- Seals the bolted cover of a service opening in a transformer tank's side. The opening lies below the oil level.
- Datum: the middle of the opening, which is 265 mm square with 15 mm corner radii.
- The welded steel frame and the flat cover are both 335 mm square.
- Twelve bolts pass through on a 300 mm square, at a pitch of 100 mm. Their shoulders are 13 mm in diameter.
- Fitted gap between frame and cover: 6.5 mm. The shoulders stop the cover at 5.5 mm.
- Squeeze when fitted: 10 to 25 %.
- Mineral oil inside at up to 56 kPa; weather outside, −25 to 40 °C.
- 300 a year.

Mineral oil rules out EPDM, which swells in it, so the gasket is nitrile. It is cut in one piece from sheet: a frame with glued corners would put four joints under oil.

The sheet is 8 mm thick. In the 6.5 mm gap it is squeezed by 1.5 / 8 = 19 %, inside the range asked for. Those 1.5 mm also follow the unevenness of a welded frame; a 3 mm sheet at the same squeeze would give only 0.6 mm. When the rubber has settled, the bolts can take up another 1 mm before their shoulders stop them.

The ring is 35 mm wide, to the full width of the frame. Its twelve holes are 14 mm, so the 13 mm shoulders pass without dragging the rubber. On each side of a hole 10.5 mm of rubber remain, and the inner strip keeps the oil from the bolts.

The part in CadQuery (millimetres):

```python
"""Handhole gasket."""

import cadquery as cq

COVER_HOLE = 14
HANDHOLE_SIZE = 265
HANDHOLE_RIM = 35
HANDHOLE_BOLTS = [(a * (HANDHOLE_SIZE + HANDHOLE_RIM) / 6, b * (HANDHOLE_SIZE + HANDHOLE_RIM) / 6) for a in (-3, -1, 1, 3) for b in (-3, -1, 1, 3) if 3 in (abs(a), abs(b))]
HANDHOLE_GASKET = 8


def handhole_shape(out):
    return cq.Sketch().rect(HANDHOLE_SIZE + 2 * out, HANDHOLE_SIZE + 2 * out).vertices().fillet(15).reset()


plate = (
    cq.Workplane("XY")
    .placeSketch(handhole_shape(HANDHOLE_RIM))
    .extrude(HANDHOLE_GASKET)
    .faces(">Z")
    .workplane(origin=(0, 0, 0))
    .pushPoints(HANDHOLE_BOLTS)
    .hole(COVER_HOLE)
    .faces(">Z")
    .workplane(origin=(0, 0, 0))
    .placeSketch(handhole_shape(0))
    .cutThruAll()
)

result = plate
```
